The stationary core of a drone's direct-drive motor carries stator and bearings on top of a pod. With the pod's top face as datum: the pod offers a 28.05 mm bore through its 3.5 mm roof and four 4.5 mm holes on a 46 mm circle; two bearings of 12 x 24 x 6 mm have their outer ends at 0 and +50 mm; the stator has a 30.05 mm bore, by which it is glued on, sits from +16 to +38 mm, and its windings hang down to +11.5 mm; a spinning magnet ring of 97 mm outside diameter ends at +11 mm. Three phase wires must pass down through a 12 mm opening in the pod's roof, 37 mm from the axis and 15° round it from one of the four screw holes, and the stator needs cooling air from below. Expect 160 N of lift, 7.2 N m of motor torque and 11 N m of rocking from the propeller, outdoors; 1,800 a year.

Everything that must run true here is round and shares one axis, so the piece is turned, in 6061-T6.

A 28 mm spigot, 3 mm deep, centres it in the pod. The 56 mm foot and the rim on it give the four M4 threads 8.5 mm of depth. From the foot a rim spreads to 95 mm and closes the motor from below. It ends at +8.5 mm, so the magnet ring clears it by 2.5 mm.

The tower is 30 mm across, with a 35 mm shoulder on which the stator sits. Each bearing is pressed in from its own end against the 21 mm bore between them. Their centres are 44 mm apart, so 11 N m of rocking becomes 11 / 0.044 = 250 N on each. Round the upper bearing 3 mm of wall remains.

Six 12 mm holes on a 37 mm radius pierce the rim. One takes the sealed phase wires and five let air in.

The model, in build123d:

```python
"""Motor base. z = 0 lies 14 mm below the pod's top face; z points up."""

import math
from build123d import *

POD_Z = (-21, 14)
MOTOR_PCD, SPIGOT_D, SPIGOT_H = 46, 28, 3
BASE_STEPS = ((56, 19), (95, 22.5), (35, 30), (30, 64))  # foot, rim, stator shoulder, tower: diameter and top
BASE_TAPER = (4, 2.8)
BASE_VENT_R, BASE_VENT_D, VENTS = 37, 12, 6
BEARING_D = 24
BEARING_W = 6
BEARING_PRESS = 0.01
BASE_BORE = 21
UP = (0, 0, 1)
BASE = (Align.CENTER, Align.CENTER, Align.MIN)


def polar(r, angle):
    return r * math.cos(math.radians(angle)), r * math.sin(math.radians(angle))


def facing(at, way):
    """A place whose z points along way."""
    return Location(Plane(at, z_dir=way))


def drill(points, way, d, depth):
    """Round holes in the part being built."""
    with Locations(*[facing(p, way) for p in points]):
        Cylinder(d / 2, depth, align=BASE, mode=Mode.SUBTRACT)


def half_section(points, plane=Plane.XZ):
    """Radius and height of a round piece, to revolve."""
    with BuildSketch(plane) as sketch:
        Polygon(*points, align=None)
    return sketch.sketch


MOTOR_SCREWS = [polar(MOTOR_PCD / 2, 45 + 90 * k) for k in range(4)]


def base_outline():
    """Radius and height of the motor base's outside, from the spigot up."""
    low, (foot, rim, shoulder, tower) = POD_Z[1], BASE_STEPS
    return [(SPIGOT_D / 2 - 0.5, low - SPIGOT_H), (SPIGOT_D / 2, low - SPIGOT_H + 0.5), (SPIGOT_D / 2, low), (foot[0] / 2, low), (foot[0] / 2, foot[1]),
            (rim[0] / 2 - BASE_TAPER[0], foot[1]), (rim[0] / 2, foot[1] + BASE_TAPER[1]),
            (rim[0] / 2, rim[1]), (shoulder[0] / 2, rim[1]), (shoulder[0] / 2, shoulder[1]), (tower[0] / 2, shoulder[1]), (tower[0] / 2, tower[1] - 0.5), (tower[0] / 2 - 0.5, tower[1])]


BEARINGS_Z = (POD_Z[1], BASE_STEPS[3][1] - BEARING_W)


def base_inside():
    """The same of its bore, from the top down."""
    seat, low, top = (BEARING_D - BEARING_PRESS) / 2, POD_Z[1] - SPIGOT_H, BASE_STEPS[3][1]
    return [(seat + 0.4, top), (seat, top - 0.4), (seat, BEARINGS_Z[1]), (BASE_BORE / 2, BEARINGS_Z[1]), (BASE_BORE / 2, BEARINGS_Z[0] + BEARING_W), (seat, BEARINGS_Z[0] + BEARING_W), (seat, low + 0.4), (seat + 0.4, low)]


with BuildPart() as part:
    revolve(half_section(base_outline() + base_inside()), Axis.Z)
    drill([(x, y, POD_Z[1]) for x, y in MOTOR_SCREWS], UP, 4, BASE_STEPS[1][1] - POD_Z[1])
    drill([(*polar(BASE_VENT_R, 360 / VENTS * k), BASE_STEPS[0][1]) for k in range(VENTS)], UP, BASE_VENT_D, 4)

result = part.part
```
